Lifts one corner of a small ducted quadcopter and turns anticlockwise seen from above. Sizes in mm, from the motor's flat seat on the rotor axis, z up.
- Thrust 35 g at 13,100 rpm in hover, 57 g at 16,800 rpm; torque at most 4.6 mN m.
- Shaft: 1.5 across, knurled, reaches z 6.6 with a 0.3 chamfer. The seat is 5 across; the motor's bell below it is 13.6 across.
- Duct wall: radius 32.5 at z 2.7, wider above.
- Motor arms below rise outward, to z 1.4 at radius 31.
- Guard above: lowest at z 10.4 over radius 31.
- It must stay on in flight, and an owner must be able to replace it after a crash.
- 400,000 a year.

Crashes decide the material: nylon PA6 bends where a brittle plastic chips, and it moulds well in thin blades.

The duct allows a radius of 31 with 1.5 mm at the tip. To lift 57 g from so small a disc I use three broad blades, about 15 mm in chord at mid-radius. They stand at 25° there and 19° near the tip. Toward the tip their trailing edges rise from z 1.3 to 3, so they clear the arms by about 1.2 mm.

At 16,800 rpm a blade of 0.34 g, centred 18 mm out, pulls with 0.00034 × 1,759² × 0.018 = 19 N. Over some 8 mm² at the root that is 2.4 MPa, which is little for nylon.

The hub is a cored cap, 1.0 to 1.2 mm thick, round a 5 mm neck. Its bore guides the shaft freely and is 0.04 tight only over the last 1.5 mm. I estimate 40 N to pull it off: safe in flight, possible by hand.

CAD program (build123d, mm):

```python
"""Propeller CCW."""

import math
from functools import cache
from build123d import *

DRAFT = 1
SLIM_DRAFT = 0.6  # ribs, bosses and bores
LEAD_IN = 0.3
SHAFT_D = 1.5
SHAFT_L = 6.6
PROP_R, BLADES = 31, 3
HUB_D, HUB_H, HUB_T, NECK_D, HUB_HOLE_D, HUB_HOLE_R = 11.4, 8, 3.8, 5, 1.4, 3.7
BLADE = [
    (4.0, 2.7, 7.3, -2.7, 4.9, 0.1, 1.2),
    (9.5, 5.8, 7.7, -5.4, 2.2, 0.6, 1.1),
    (15.0, 7.0, 7.7, -6.6, 1.3, 0.9, 1.0),
    (20.5, 6.4, 7.4, -6.4, 1.7, 0.8, 0.9),
    (26.0, 5.4, 6.9, -5.8, 2.4, 0.6, 0.8),
    (31.5, 4.1, 6.2, -4.9, 3.1, 0.3, 0.75),
]
BLADE_EDGE = 0.75
PROP_GRIP, PROP_TIGHT = 1.5, 0.04  # the bore is tight only at the shaft's end, so that about 40 N pull the propeller off


def lean(height, angle=DRAFT):
    return abs(height) * math.tan(math.radians(angle))


def profile(*steps):
    """A closed face in the XY plane. A step is a corner, or a list [control point, end] for a blend to that end."""
    edges, here = [], Vector(steps[0])
    for step in (*steps[1:], steps[0]):
        points = [Vector(p) for p in (step if isinstance(step, list) else [step])]
        if (points[-1] - here).length > 1e-6:
            edges.append(Edge.make_bezier(here, *points) if len(points) > 1 else Edge.make_line(here, points[0]))
        here = points[-1]
    return Face(Wire(edges))


def turned(*steps, start=0, span=360):
    """The profile (radius, z) revolved about z."""
    return Solid.revolve(Plane.XZ * profile(*steps), span, Axis.Z).rotate(Axis.Z, start)


def pin(d, tip, root, at=(0, 0), angle=SLIM_DRAFT):
    """A round boss or core pin along z, d across at its tip and drafted wider toward its root."""
    plane = Plane((*at, tip), z_dir=(0, 0, 1 if root > tip else -1))
    return Solid.make_cone(d / 2, d / 2 + lean(root - tip, angle), abs(root - tip), plane)


def lofted(faces, ruled=False):
    return Solid.make_loft([face.outer_wire() for face in faces], ruled)


def blade_section(row):
    r, lead_y, lead_z, trail_y, trail_z, camber, thick = row
    middle_y, middle_z = (lead_y + trail_y) / 2, (lead_z + trail_z) / 2 + 2 * camber
    edge, belly_up = BLADE_EDGE / 2, 1.2 * thick - BLADE_EDGE / 2
    return Plane.YZ.offset(r) * profile((lead_y, lead_z - edge), (lead_y, lead_z + edge), [(middle_y, middle_z + belly_up), (trail_y, trail_z + edge)],
                                        (trail_y, trail_z - edge), [(middle_y, middle_z - belly_up), (lead_y, lead_z - edge)])


@cache
def make_propeller_ccw():
    with BuildPart() as blade:
        add(lofted([blade_section(row) for row in BLADE]))
        Cylinder(PROP_R, 30, mode=Mode.INTERSECT)
    with BuildPart() as propeller:
        with PolarLocations(0, BLADES):
            add(blade.part)
        add(turned((0, HUB_H - HUB_T), (HUB_D / 2 - 0.05, HUB_H - HUB_T), (HUB_D / 2 - 0.15, HUB_H - 0.4), [(HUB_D / 2 - 0.15, HUB_H), (HUB_D / 2 - 0.55, HUB_H)], (0, HUB_H)))
        add(pin(HUB_D - 2.3, HUB_H - 1.2, 0), mode=Mode.SUBTRACT)
        add(pin(NECK_D, 0, HUB_H - 1))
        guide, tight, grip_z = (SHAFT_D + 0.03) / 2, (SHAFT_D - PROP_TIGHT) / 2, SHAFT_L - LEAD_IN - PROP_GRIP  # the shaft is 1.5 over its knurl, which is not drawn
        add(turned((0, 0), (guide + LEAD_IN, 0), (guide + 0.01, 0.4), (guide, grip_z - LEAD_IN), (tight, grip_z), (tight, HUB_H), (0, HUB_H)), mode=Mode.SUBTRACT)
        with Locations((0, 0, HUB_H)):
            with PolarLocations(HUB_HOLE_R, 2, 90):
                Cylinder(HUB_HOLE_D / 2, 3, mode=Mode.SUBTRACT)
    return propeller.part


result = make_propeller_ccw()
```
